- Job: close one end of a mower's drive bay and carry a track's reducer and motor.
- Datum: the bay's lower front corner, seen from the side.
- Bay tray: 2 mm steel, 242.5 long and 335 high outside, its lower corners and its upper front one bent to an outside radius of 4. Top and rear are open but for a 34 mm lip on each. The part is joined to its end.
- Axle housing: a 72 mm barrel passes through at 112 back and 80 up. Its flange lies on the inner face, with the reducer behind it.
- Four M8 bolts on a 95 circle about that centre, at 45 degrees to the horizontal, pass through part and flange into the reducer.
- Loads: 184 N m of reaction torque at peak, and 11.6 kg of reducer and motor about 60 mm inboard. The track's pull is taken elsewhere.
- Outdoors, wet and muddy.
- 400 a year.

The plate must pass a torque from four bolts into a thin tray, so it is a flat piece of S235, laser-cut and welded round the tray's end. Its outline follows the tray, including the 4 mm radius at both lower corners and the upper front one, so that the weld has an even edge to follow. A square corner would stand 1.7 mm outside the tray's bend. Only the upper rear corner is square, since the tray is open there.

At 184 N m each bolt carries 184,000 / 47.5 / 4 = 970 N. In 4 mm of plate that is 30 MPa of bearing pressure on an 8 mm shank. The hanging motor and reducer add only about 7 N m of bending. Four millimetres is twice the tray's thickness and still welds well to it.

The barrel's hole is 72.3 mm, which lets the housing enter after welding and coating. The bolt holes are 9 mm. All five are cut in one setting with the outline, so their pattern needs no drilling jig. Powder coat protects the welded bay.

CAD program (FreeCAD, mm):

```python
"""Drive plate."""

import math

import FreeCAD as App
import Part
from FreeCAD import Vector

SPROCKET_X = 590
SPROCKET_Z = 195
BOX_X = 478
BAY_Z = 115
BAY_H = 335
BAY_T = 2
PLATE_T = 4
BOX_D = 242.5
BOX_R = 2
REDUCER_PCD = 95
HOUSING_D = 72
CLEAR = {3: 3.2, 5: 5.5, 6: 6.6, 8: 9, 10: 11, 12: 13}

plate = Part.makeBox(BOX_D, BAY_H, PLATE_T, Vector(0, 0, -PLATE_T / 2))
open_corner = Vector(BOX_D, BAY_H, 0)
corners = [
    e for e in plate.Edges
    if abs(e.CenterOfMass.z) < 0.01 and e.CenterOfMass.distanceToPoint(open_corner) > 1
]
plate = plate.makeFillet(BOX_R + BAY_T, corners)  # all but the upper rear corner, where the tray is open

center = Vector(SPROCKET_X - BOX_X, SPROCKET_Z - BAY_Z, -PLATE_T / 2)
holes = [Part.makeCylinder(HOUSING_D / 2 + 0.15, PLATE_T, center)]
for i in range(4):
    a = math.radians(45 + 90 * i)
    offset = Vector(math.cos(a), math.sin(a), 0) * (REDUCER_PCD / 2)
    holes.append(Part.makeCylinder(CLEAR[8] / 2, PLATE_T, center + offset))
plate = plate.cut(holes)

result = plate
Part.show(result)
```
